Closing the lower end of a door hinge's knuckle is this part's job; it is in view, has to stay on by itself for years, and must come off with a blade whenever a fitter wants to reach the pin. The knuckle is 15 mm across with a 10 mm bore. Measured into the bore from its end face, a plastic liner starts at 4.5 mm with four spring fingers, whose 7.4 mm bead lies at 5.1 to 5.5 mm and then widens at 30 degrees to 8.05 mm, and the pin's tip stands at 9.5 mm; outside, up to 10 mm is free, no load acts but the part's own weight, and 200,000 are needed a year.

The fingers are already there, so the cap needs only a plug for them to hold. An 8 mm plug opens the bead by 0.3 mm, helped by a lead that starts at 7 mm, and ends 1 mm short of the pin.

Behind its full diameter lies a groove of 7.2 mm with a 30 degree flank. I set the flank 0.2 mm into the bead's place, so the fingers stay about 0.1 mm open and keep drawing the cap against the knuckle. The same slope lets it go when prised.

A 9.8 mm stem, 4 mm long, centres it in the bore and stops before the liner. The head matches the knuckle at 15 mm and stands on a 13.5 mm collar, 0.5 mm high, so a blade fits under the rim.

It is cold headed from C10C, the groove is rolled afterwards, and satin nickel suits the visible face.

The model, in FreeCAD:

```python
"""Bottom cap."""

from math import radians, tan
import FreeCAD as App
import Part
from FreeCAD import Vector

SHEET = 2.5
KNUCKLE_D = 15
KNUCKLE_L = 24  # the liner goes in from the far end
BORE = KNUCKLE_D - 2 * SHEET  # plain, as sized in the die
PIN_D = 8  # the frame part's knuckle goes on this
SLEEVE_L = 19.5
BEAD_D, BEAD_L = PIN_D - 0.6, 1
CATCH = 30  # degrees from the axis; bead and flank part when the cap is prised off
CAP_H = 3.8
CAP_EDGE_R = 0.4
COLLAR_D = 13.5
COLLAR_H = 0.5
STEM_L = 4
BOTTOM_STEM_D = BORE - 0.2  # slips into either knuckle, for a door of either hand
PLUG_L = 4.5  # of the pin's diameter, beyond the stem
PLUG_LEAD_L, PLUG_LEAD_D = 1.8, 7
GROOVE_D = BEAD_D - 0.2
DRAW = 0.2  # the groove's flank lies so far into the bead, which draws the cap up to the knuckle
LEAD_L, LEAD_DEPTH = 0.6, 0.15  # lead-in on the stem
CAP_RISE = CAP_H + COLLAR_H
STEM_END = CAP_RISE + STEM_L
PLUG_END = STEM_END + PLUG_L


def catch_at(d):
    """How far from a cap's outer face the cone of the bead's flank has the diameter d."""
    return CAP_RISE + KNUCKLE_L - SLEEVE_L + BEAD_L + (d - BEAD_D) / 2 / tan(radians(CATCH))


# The outer face lies on z = 0, the stem points up.
head = Part.makeCylinder(KNUCKLE_D / 2, CAP_H)
head = head.makeFillet(CAP_EDGE_R, [e for e in head.Edges if isinstance(e.Curve, Part.Circle)])

# Collar, stem and grooved plug
profile = [
    (0, CAP_H),
    (COLLAR_D / 2, CAP_H),
    (COLLAR_D / 2, CAP_RISE),
    (BOTTOM_STEM_D / 2, CAP_RISE),
    (BOTTOM_STEM_D / 2, STEM_END - LEAD_L),
    (BOTTOM_STEM_D / 2 - LEAD_DEPTH, STEM_END),
    (GROOVE_D / 2, STEM_END),
    (GROOVE_D / 2, catch_at(GROOVE_D) - DRAW),
    (PIN_D / 2, catch_at(PIN_D) - DRAW),
    (PIN_D / 2, PLUG_END - PLUG_LEAD_L),
    (PLUG_LEAD_D / 2, PLUG_END),
    (0, PLUG_END),
    (0, CAP_H),
]
stem = Part.Face(Part.makePolygon([Vector(r, 0, z) for r, z in profile]))
stem = stem.revolve(Vector(0, 0, 0), Vector(0, 0, 1), 360)

result = head.fuse(stem).removeSplitter()
Part.show(result)
```
